A robot picks up syringe tools by studs, and I want one stud for three duties. Each of three tools has one of each, so 7,200 a year.

Heights are from the tool's top face, which has an M3 thread for the stud.

First duty: hold the tool. The stud enters a hardened bush of 8.02 mm bore, flared over its first 0.8 mm, and centres the tool without jamming when it arrives slightly tilted. A 3 mm steel latch then slides in at 10 to 13 mm height. Its slot is 5.3 mm wide, with an 8.8 mm eye to pass the stud. The pull reaches 265 N.

Second and third duty: link the plunger and the needle guide. There the stud's end hangs on an 8 mm magnet in a cup of 8.6 mm bore, 10 mm deep.

Tools are changed many times a day, near solvents.

The stud must be hard, resist solvents and stick to a magnet. Hardened 420 stainless does all three; 303 or 304 would hardly be attracted. It is turned from bar, with the thread cut in a second chucking and two flats milled, then hardened, and its land is ground.

Only the first 3 mm above the tool is a fit: 7.98 mm in the 8.02 mm bush. So short a land can tilt without wedging. Above it the stud is 7.6 mm, clear of the bush and of the magnet cups.

The groove is 5 mm across and runs from 9.5 to 13.25 mm, which gives the latch 0.5 mm below and 0.25 mm above. The head over it ends at 16 mm and has a 1.2 mm chamfer to find its way in.

The weakest section is the 2.2 mm relief beside the M3 thread. There 265 N over 3.8 mm² is 70 MPa, low for this steel.

If the stud is round all over, no spanner can tighten its thread, and a stud that works loose can drop the tool, needle and all. So it has two flats, 6 mm across, from 4.5 to 8.5 mm height; there the stud is clear of the bush, and the flats leave it thicker than the 5 mm groove.

The part in OpenSCAD (millimetres):

```openscad
// Body stud.

$fn = 96;

ADAPTER_T = 8;
STUD_D = 8;
STUD_H = 16;
STUD_LAND = 3;
STUD_NECK = 5;
FLATS_W = 6;  // across the spanner flats
FLATS_Z = [4.5, 8.5];  // their height over the tool
HOLDER_LOW = [8, 18];
LATCH_Z = [HOLDER_LOW[1], HOLDER_LOW[1] + 3];

// As the body stud, its land centres the tool and its groove takes the latch.
module stud() {
    land = STUD_D / 2 - 0.01;
    r = STUD_D / 2 - 0.2;
    low = LATCH_Z[0] - ADAPTER_T;
    high = LATCH_Z[1] - ADAPTER_T;

    difference() {
        rotate_extrude()
            polygon([
                [0, -5], [1.1, -5], [1.5, -4.6], [1.5, -1], [1.1, -1], [1.1, 0],
                [land, 0], [land, STUD_LAND], [r, STUD_LAND + 0.5],
                [r, low - 0.5], [STUD_NECK / 2, low - 0.5],
                [STUD_NECK / 2, high + 0.25], [r, high + 0.25],
                [r, STUD_H - 1.2], [r - 1.2, STUD_H], [0, STUD_H]
            ]);

        for (side = [-1, 1])  // spanner flats, to tighten the thread
            translate([side * (FLATS_W + STUD_D) / 2, 0, (FLATS_Z[0] + FLATS_Z[1]) / 2])
                cube([STUD_D, STUD_D, FLATS_Z[1] - FLATS_Z[0]], center = true);
    }
}

stud();
```
